An equipment pod under an aircraft's wing needs the left half of its fairing; an inner structure carries the loads. With y aft from the wing's leading edge, the half runs from y = 5 to 615 and is 45 mm wide and 152 mm high at its fullest. Frames 10 mm wide support it at y = 125 and 305. The M4 bolts of the pylon above enter the top 18 mm from the centre plane at both frames. An 18 mm cable bush at y = 282 on top, and an aerial's 6.3 mm shank at y = 153 below, stand on the centre plane and are fitted first. The right half's crown, belly and closed rear end are set in by 0.4 mm, for this half's skin and the glue. A nose-cone screw enters the side at y = 12. It cools from 20 to -45 °C. Two a year.

Since the frames carry the load, this is only a skin: polycarbonate vacuum-formed to 0.3 mm over a simple plug, then trimmed and drilled.

Two edges 0.3 mm thick can't be butted, so this half runs 5.5 mm past the centre plane and laps over the other, which gives a glued seam along crown and belly. The lap flares by 3°, and the closed rear end leans by 3°, so the shell comes off its plug.

The openings for the cable bush and the aerial break out through the lap's edge. The shell can then slide on sideways with both already in place; the rubber bush squeezes through a 14 mm mouth. The bolts get 4.5 mm holes and the nose screw 2.5 mm.

Glued to both frames, the skin can't shrink freely between them. Fully held, a drop of 65 K gives about 0.42% strain, or 10 MPa, which polycarbonate stands.

CAD program (build123d, mm):

```python
"""Left pod shell."""

import math
from bisect import bisect
from functools import cache
from itertools import accumulate
from build123d import *

SHELL = 0.3
M4_CLEAR = 4.5
TAPPING_CLEAR = 2.5
HARNESS_Y = 282
BOLT_Y = (125, 305)
BOLT_X = 18
WAIST = (-68, 84, 45, 2.8)
POD_FRONT = 5
POD = ((POD_FRONT, *WAIST), (180, *WAIST), (340, *WAIST), (450, -62, 84, 37, 2.8), (550, -48, 82, 23, 3), (600, -36, 76, 12, 4), (615, -22, 66, 8, 5))
SEAM = 0.1
SEAM_LAP = 5.5
LAP_DRAFT = 3
END_DRAFT = 3
NOSE_SCREW_Y = 7
WAIST_Z = (WAIST[0] + WAIST[1]) / 2
THROAT_D = 18  # cable hole under the pylon
STUB_Y, STUB_HOLE, ARMING_Y, ARMING_HOLE = 153, 6.5, 70, 8.1
LOW = (Align.CENTER, Align.CENTER, Align.MIN)
X = Vector(1, 0, 0)
Z = Vector(0, 0, 1)


def section(y, bottom, top, half, power, waist, parting=None, step=0.0):
    """A rounded outline across the aircraft at y, widest at the waist. power: 2 is an ellipse, 3 is fuller. Its -x side is lower by step, above and below.
    With parting, only what lies beyond that x; a negative one carries crown and belly on to there, with draft."""
    base, slope, edges = max(parting or 0, 0), math.tan(math.radians(LAP_DRAFT)) * ((parting or 0) < 0), []
    for wide, drop in ((half - base, 0), (-half, step)):
        points = []
        for high in (top - drop - waist, bottom + drop - waist):
            turns = [k * math.pi / 400 for k in range(201)]
            fine = [Vector(base + wide * math.sin(t) ** (2 / power), y, waist + high * max(math.cos(t), 0) ** (2 / power)) for t in turns]
            run = [0, *accumulate((b - a).length for a, b in zip(fine, fine[1:]))]
            spots = [(bisect(run, s := run[-1] * k / 7) - 1, s) for k in range(7)]
            points.append([fine[i] + (fine[i + 1] - fine[i]) * ((s - run[i]) / (run[i + 1] - run[i])) for i, s in spots])
        ways = [(X * math.copysign(1, way * wide) - Z * slope) * (q[1] - q[0]).length for q, way in zip(points, (1, -1))]
        edges.append(Edge.make_spline([*points[0], Vector(base + wide, y, waist), *points[1][::-1]], ways, parameters=list(range(15)), scale=False))
    if parting is None:
        return Wire(edges + [Edge.make_line(edges[0] @ end, edges[1] @ end) for end in (0, 1) if step])
    corners = [(base, y, bottom), *([(parting, y, bottom + parting * slope), (parting, y, top - parting * slope)] if parting < 0 else []), (base, y, top)]
    return Wire([edges[0], *(Edge.make_line(a, b) for a, b in zip(corners, corners[1:]))])


def even(rows, count):
    """Rows at even steps, on curves that pass through the given ones and never overshoot them."""
    rows = [(*r[:5], r[5] if len(r) > 5 else (r[1] + r[2]) / 2) for r in rows]
    steps = [math.hypot(b[0] - a[0], max(abs(v - u) for u, v in zip(a[1:4], b[1:4]))) for a, b in zip(rows, rows[1:])]
    rates = [[(v - u) / h for u, v in zip(a, b)] for a, b, h in zip(rows, rows[1:], steps)]
    slopes = [rates[0], *([2 * p * q / (p + q) if p * q > 0 else 0 for p, q in zip(a, b)] for a, b in zip(rates, rates[1:])), rates[-1]]
    out = []
    for i in range(count):
        s, k = i * sum(steps) / (count - 1), 0
        while k < len(steps) - 1 and s > steps[k]:
            s, k = s - steps[k], k + 1
        t, h = s / steps[k], steps[k]
        out.append([(1 + 2 * t) * (1 - t) ** 2 * a + t * (1 - t) ** 2 * h * p + t * t * (3 - 2 * t) * b + t * t * (t - 1) * h * q for a, b, p, q in zip(rows[k], rows[k + 1], slopes[k], slopes[k + 1])])
    return out


def row_at(rows, y, wall=0.0):
    fine = even(rows, 200)
    a, b = next((a, b) for a, b in zip(fine, fine[1:]) if b[0] >= y - 1e-6)
    y, bottom, top, half, power, waist = (u + (v - u) * (y - a[0]) / (b[0] - a[0]) for u, v in zip(a, b))
    return y, bottom + wall, top - wall, half - wall, power, waist


@cache
def hull(rows, wall=0.0, parting=None, past=(1, 1), count=30):
    """A smooth body through rows. With wall, the room inside it: this runs past an open end by past, and stops short of a closed one (past 0)."""
    rows = even(rows, count)
    if wall:
        near = [(rows[max(k - 1, 0)], rows[min(k + 1, count - 1)]) for k in range(count)]
        rows = [[r[0], *(r[i] + way * wall * math.hypot(1, (b[i] - a[i]) / (b[0] - a[0])) for i, way in ((1, 1), (2, -1), (3, -1))), *r[4:]] for r, (a, b) in zip(rows, near)]
        for end, inner, way, beyond in ((0, 1, -1, past[0]), (-1, -2, 1, past[1])):
            share = (way * (beyond or -1.3 * wall)) / (rows[inner][0] - rows[end][0])
            rows[end] = [u + (v - u) * share for u, v in zip(rows[end], rows[inner])]
    sections = [section(*r, parting) for r in rows]
    if parting is not None and not past[1]:  # the closed end of a formed half leans for draft
        sections[-1] = sections[-1].rotate(Axis((0, rows[-1][0], 0), Z), -END_DRAFT)
    return Solid.make_loft(sections)


def shell_room(rows, past=(1, 1), count=30, lap=0):
    """The inside of the +x half of a formed shell."""
    return hull(rows, SHELL, -lap - SEAM if lap else 0, past, count)


SHELL_HOLE_DEPTH = 14


def top_hole(rows, x, y, d):
    return (x, y, row_at(rows, y)[2] + 2), (0, 0, -1), d


def belly_hole(rows, y, d, x=0):
    return (x, y, row_at(rows, y)[1] - 2), (0, 0, 1), d


def side_hole(y, d):
    return (WAIST[2] + 2, y, WAIST_Z), (-1, 0, 0), d


def hull_holes(rows):
    """For the nose cone's screw, the pylon's bolts and the harness."""
    return [side_hole(rows[0][0] + NOSE_SCREW_Y, TAPPING_CLEAR), *(top_hole(rows, BOLT_X, y, M4_CLEAR) for y in BOLT_Y), top_hole(rows, 0, HARNESS_Y, THROAT_D)]


POD_HOLES = {1: [*hull_holes(POD), belly_hole(POD, STUB_Y, 10, STUB_HOLE / 2 - 5)], -1: [*hull_holes(POD), belly_hole(POD, STUB_Y, STUB_HOLE), side_hole(ARMING_Y, ARMING_HOLE)]}
rows = POD
side = 1
holes = POD_HOLES[1]
past = (1, 0)
count = 30
lap = SEAM_LAP

with BuildPart() as half:
    add(hull(rows, 0, -lap - SEAM if lap else 0, past, count))
    split(bisect_by=Plane.YZ.offset(-lap or SEAM), keep=Keep.TOP)
    add(shell_room(rows, past, count, lap), mode=Mode.SUBTRACT)
    for mouth, way, d in holes:
        with Locations(Plane(mouth, z_dir=way)):
            Cylinder(d / 2, SHELL_HOLE_DEPTH, align=LOW, mode=Mode.SUBTRACT)
    if side < 0:
        mirror(half.part, about=Plane.YZ, mode=Mode.REPLACE)

result = half.part
```
